This piece closes the rear of a 24 V motor, carries the rotor's rear bearing and supports a brake. The housing is 94 mm outside, 66 mm in bore and 70 mm long. Four M4 x 80 screws on an 82 mm circle, at 45 degrees, run through it into threads 9 mm deep in the gearcase. From the housing's rear face, the 12 x 28 x 8 bearing lies between 6 mm outside and 2 mm inside, and the shaft's brake seat begins 13 mm outside. A 58 mm brake needs three M3 threads on a 45 mm circle, the first at 60 degrees, and passage for its 2 mm lead on the same circle, at 0 degrees. A flat 12 mm support plate, open to 67 mm round the brake and fixed by four M5 x 20 screws on an 80 mm circle, the first at 0 degrees, brings up to 3.4 kN. Thirty a year.

Rotor, bearing and housing must share one axis, so the pilot and the bearing seat are turned in one set-up, from 6061. The pilot enters the housing's bore by 2 mm. The 28 mm seat is a slip fit and 0.2 mm deeper than the bearing needs, which lets the shaft grow with heat. Its floor is open to 22 mm and touches only the outer ring.

The disc is 12 mm thick, which stops 1 mm short of the brake seat on the shaft. The M4 heads must not stand under the support plate, so they are sunk 9 mm. Three millimetres remain under each head, and the 80 mm screws reach 7 mm into the gearcase.

The M5 screws find 8 mm of thread behind the support plate. The brake's threads and a 5 mm hole for its lead lie between bearing and pilot. Anodising finishes the part, with the bearing seat masked, as the film would narrow it and spoil the slip fit.

The model, in build123d:

```python
"""End shield. The housing's rear face is at z = -42, and outside is toward -z."""

from math import cos, radians, sin
from build123d import *

B6001 = (12, 28, 8)
H7 = 0.011
RELIEF, END_FLOAT = 6, 0.2  # the opening in the seat's floor is smaller than the bearing's outside diameter by the relief; the seat is deeper than the bearing needs by the float
MOTOR_D = 94
MOTOR_REAR = -42
MOTOR_BORE = 66
TIE_R = 41
SHIELD_T = 12
SHIELD_PILOT = 2
TIE_SINK = 9
CHEEK_SCREW_R = 40
SHIELD_Z = MOTOR_REAR - SHIELD_T
BRAKE_SCREW_R = 22.5
CLEAR = {3: 3.4, 4: 4.5, 5: 5.5, 6: 6.6, 8: 9, 10: 11, 12: 13.5}


def polar(radius, angle, centre=(0, 0)):
    return (centre[0] + radius * cos(radians(angle)), centre[1] + radius * sin(radians(angle)))


def circle_of(radius, count, first=0, centre=(0, 0)):
    return [polar(radius, first + 360 * k / count, centre) for k in range(count)]


TIES, CHEEK_SCREWS, BRAKE_SCREWS = circle_of(TIE_R, 4, 45), circle_of(CHEEK_SCREW_R, 4), circle_of(BRAKE_SCREW_R, 3, 60)
BRAKE_LEAD = (BRAKE_SCREW_R, 0)
REAR_BEARING_Z = MOTOR_REAR + SHIELD_PILOT - B6001[2]
SHIELD_SECTION = [((B6001[1] - RELIEF) / 2, SHIELD_Z), (MOTOR_D / 2, SHIELD_Z, 0.5), (MOTOR_D / 2, MOTOR_REAR, 0.5), (MOTOR_BORE / 2 - 0.03, MOTOR_REAR), (MOTOR_BORE / 2 - 0.03, MOTOR_REAR + SHIELD_PILOT, 0.5),
                  (B6001[1] / 2 + H7, MOTOR_REAR + SHIELD_PILOT, 0.5), (B6001[1] / 2 + H7, REAR_BEARING_Z - END_FLOAT), ((B6001[1] - RELIEF) / 2, REAR_BEARING_Z - END_FLOAT)]


def chamfered(section):
    """The corners of a half section, its chamfers worked in."""
    points = []
    for k, (r, z, *size) in enumerate(section):
        corner = Vector(r, z)
        ends = [Vector(*section[j % len(section)][:2]) for j in (k - 1, k + 1)]
        points += [tuple(corner + (end - corner).normalized() * size[0])[:2] for end in ends] if size else [(r, z)]
    return points


def half_section(section):
    return Face(Wire.make_polygon([(r, 0, z) for r, z in chamfered(section)]))


def from_below(points, z=0):
    return [Location((*p, z), (180, 0, 0)) for p in points]


with BuildPart() as shield:
    revolve(half_section(SHIELD_SECTION), Axis.Z)
    with Locations(*from_below(TIES, SHIELD_Z)):
        CounterBoreHole(CLEAR[4] / 2, 7.5 / 2, TIE_SINK)
    for size, points in ((5, CHEEK_SCREWS), (3, BRAKE_SCREWS), (5, [BRAKE_LEAD])):
        with Locations(*points):
            Hole(size / 2)

result = shield.part
```
